Last gear of a hand-cranked tilt drive. Datum: tilt axis and a trunnion flange's outer face; with the head level, 0° points back and 270° down.

- Meshes with a hardened steel worm: module 2.5, one start, right-handed, pitch diameter 29, 104.8 mm below the axis, 22.1 from the flange. One worm turn must tilt the head 5°.
- Tilting 90° brings 270° to 360° past the worm.
- Torque 285 N·m, about 1.3 kN·m if cranked hard into a stop; slow, greased.
- Fixed to the flange, which passes M8 screws at radius 77 at 270°, 315° and 360°, and 8 mm dowels at 292° and 338°.
- Upright, it must halt against a fixed 28 mm round pin centred at radius 79, 158.4°.
- Room: radius 61 to 97, 35 deep. It goes in sideways, 6 mm above its place, then drops into mesh.
- 40 a year.

Five degrees a turn from a single-start worm means 72 teeth to the full circle, at a pitch radius of 90.3. The teeth carry 285 / 0.0903 = 3.2 kN, and 14 kN at a stop, which two must share. They slide on hardened steel, so the material is CuAl10 bronze.

Only 110° is kept, from 257.5° to 367.5°: the 90° of travel plus 12.5° and 7.5° so that teeth stay in mesh at both ends. It is turned and throated as a whole ring, then cut out. The teeth are milled on five axes to the worm's generated form, which gives contact along lines across the 22 mm face.

The bore is 69 in radius, not close to the 61 mm boss, because the sector must ride 6 mm high to pass the worm. It is tapped from the flange side, so no screw heads take up room in the housing.

The end that meets the pin is hollowed to a 15 mm radius. Against the 28 mm pin that spreads the blow, where a flat end would dent.

The model, in CadQuery:

```python
"""Tilt sector. Throated; it stands out from the right trunnion's flange into the cheek, and its bore leaves room to lift it over the worm."""

import math
import cadquery as cq


def lead_angle(module, worm_d, starts=1):
    return math.degrees(math.asin(module * starts / worm_d))


def pitch_radius(module, teeth, helix):
    return module * teeth / 2 / math.cos(math.radians(helix))


COARSE = {4: 0.7, 5: 0.8, 6: 1, 8: 1.25, 10: 1.5, 12: 1.75, 16: 2}
TAP_DEPTH = {5: 11, 6: 13, 8: 17, 10: 20, 12: 22}  # blind holes
WHEEL_RIM, WHEEL_ROOT = 1.3, 1.4  # a worm wheel beside its throat, and its root, in modules from the worm's pitch line
CHEEK_X = 222
BARREL_X = 207
FLANGE_R = 108
FLANGE_PLAY = 0.1  # at each cheek
FLANGE_T = CHEEK_X - BARREL_X - FLANGE_PLAY
GEAR_X = 244
SECTOR_M = 2.5
SECTOR_TEETH = 72
SECTOR_W = 22
TILT_WORM_D = 29
SECTOR_SPAN, SECTOR_BORE_R, SECTOR_SCREW_R = (257.5, 367.5), 69, 77
SECTOR_SCREW_ANGLES = (270, 315, 360)
SECTOR_DOWEL_ANGLES = (292, 338)
STOP_R = 78
STOP_HOLLOW_R = 15
STOP_HOLLOW_DEPTH = 1.5
TILT_BACKLASH = 0.15
SECTOR_HELIX = lead_angle(SECTOR_M, TILT_WORM_D)
SECTOR_R = pitch_radius(SECTOR_M, SECTOR_TEETH, SECTOR_HELIX)
SECTOR_MIDDLE = GEAR_X - BARREL_X - FLANGE_T


def polar(r, angle):
    return r * math.cos(math.radians(angle)), r * math.sin(math.radians(angle))


SECTOR_SCREWS, SECTOR_DOWELS = ([polar(SECTOR_SCREW_R, a) for a in angles] for angles in (SECTOR_SCREW_ANGLES, SECTOR_DOWEL_ANGLES))
STOP_HOLLOW = cq.Workplane("XY").transformed(rotate=(0, 0, SECTOR_SPAN[0])).center(STOP_R, STOP_HOLLOW_DEPTH - STOP_HOLLOW_R)


def core_size(d, pitch=None):
    return round(d - (pitch or COARSE[d]), 1)


def tap(places, d, depth=None):
    """Blind tapped holes; the core hole runs three pitches on."""
    depth = depth or TAP_DEPTH[d]
    holes = cq.Workplane("XY").pushPoints(places).circle(d / 2).extrude(depth)
    cores = cq.Workplane("XY").pushPoints(places).circle(core_size(d) / 2).extrude(depth + 3 * COARSE[d])
    return holes.union(cores)


def fan(r0, r1, a0, a1):
    """The outline between two radii and two angles."""
    middle = (a0 + a1) / 2
    return (
        cq.Workplane("XY")
        .moveTo(*polar(r0, a0))
        .lineTo(*polar(r1, a0))
        .threePointArc(polar(r1, middle), polar(r1, a1))
        .lineTo(*polar(r0, a1))
        .threePointArc(polar(r0, middle), polar(r0, a0))
        .close()
    )


def worm_lead(module, d, starts=1):
    return math.pi * d * math.tan(math.radians(lead_angle(module, d, starts)))


def throat(module, r, worm_d, z=0):
    """Hollows a wheel's rim round its worm, whose pitch line lies at radius r and height z."""
    return cq.Workplane("XZ").moveTo(r + worm_d / 2, z).circle(worm_d / 2 - module).revolve(360, (0, 0, 0), (0, 1, 0))


def wheel_teeth(module, teeth, width, r, worm_d, backlash, starts=1, z=0, span=(0, 360)):
    """The gaps that the worm generates, so that the two touch along lines; a tooth stands on +x."""
    lead, slope = worm_lead(module, worm_d, starts), math.tan(math.radians(20))
    centres, pitch, twist, out_r = r + worm_d / 2, lead / starts, lead / math.tau, r + (WHEEL_RIM + 0.5) * module
    rolling_r = teeth * pitch / math.tau

    def sunk(depth, level):
        return centres - math.sqrt((worm_d / 2 + depth * module) ** 2 - level**2)

    def lean(x, level, side):
        """At each level the worm's section is a rack; this is the slope of its flank."""
        worm_r = math.hypot(centres - x, level)
        return slope * (centres - x) / worm_r + side * twist * level / worm_r**2

    def touch(x, level, side):
        along = side * (pitch / 4 + backlash / 2 - (math.hypot(centres - x, level) - worm_d / 2) * slope) + twist * math.atan2(level, centres - x)
        y = side * (rolling_r - x) / lean(x, level, side)
        return polar(math.hypot(x, y), math.degrees(math.atan2(y, x) + (along - y) / rolling_r))

    def flank(level, side):
        foot, tip_lean = sunk(WHEEL_ROOT - 0.05, level), lean(out_r - module, level, side)
        top = (rolling_r + tip_lean * math.sqrt((1 + tip_lean**2) * out_r**2 - rolling_r**2)) / (1 + tip_lean**2)
        return [touch(foot + (top - foot) * k / 3, level, side) for k in range(4)]

    def gap_section(level):
        left, right = flank(level, -1), flank(level, 1)
        across = math.degrees(math.atan2(left[0][1] + right[0][1], left[0][0] + right[0][0]))
        return (
            cq.Workplane("XY", origin=(0, 0, z + level))
            .spline(left, parameters=[0, 1, 2, 3])
            .lineTo(*right[-1])
            .spline(right[::-1], parameters=[0, 1, 2, 3])
            .threePointArc(polar(sunk(WHEEL_ROOT, level), across), left[0])
            .close()
            .val()
        )

    end = (width + 1) / 2
    gap = cq.Solid.makeLoft([gap_section(k * end / 3) for k in range(-3, 4)])
    angles = [360 * (k + 0.5) / teeth for k in range(2 * teeth)]
    return cq.Workplane("XY").newObject([gap.rotate((0, 0, 0), (0, 0, 1), a) for a in angles if span[0] <= a <= span[1]])


def sector_blank():
    neck, rim, z0, z1 = SECTOR_R - 2 * SECTOR_M, SECTOR_R + WHEEL_RIM * SECTOR_M, SECTOR_MIDDLE - SECTOR_W / 2, SECTOR_MIDDLE + SECTOR_W / 2
    return (
        cq.Workplane("XZ")
        .polyline([(SECTOR_BORE_R, 0), (neck, 0), (neck, z0), (rim, z0), (rim, z1), (SECTOR_BORE_R, z1)])
        .close()
        .revolve(360, (0, 0, 0), (0, 1, 0))
        .cut(throat(SECTOR_M, SECTOR_R, TILT_WORM_D, SECTOR_MIDDLE))
    )


z1 = SECTOR_MIDDLE + SECTOR_W / 2
sector = (
    sector_blank()
    .intersect(fan(SECTOR_BORE_R / 2, FLANGE_R, *SECTOR_SPAN).extrude(z1))
    .cut(wheel_teeth(SECTOR_M, SECTOR_TEETH, SECTOR_W, SECTOR_R, TILT_WORM_D, TILT_BACKLASH, z=SECTOR_MIDDLE, span=SECTOR_SPAN))
    .cut(STOP_HOLLOW.circle(STOP_HOLLOW_R).extrude(z1))
    .cut(tap(SECTOR_SCREWS, 8))
    .cut(cq.Workplane("XY").pushPoints(SECTOR_DOWELS).circle(8 / 2).extrude(z1))
)

result = sector
```
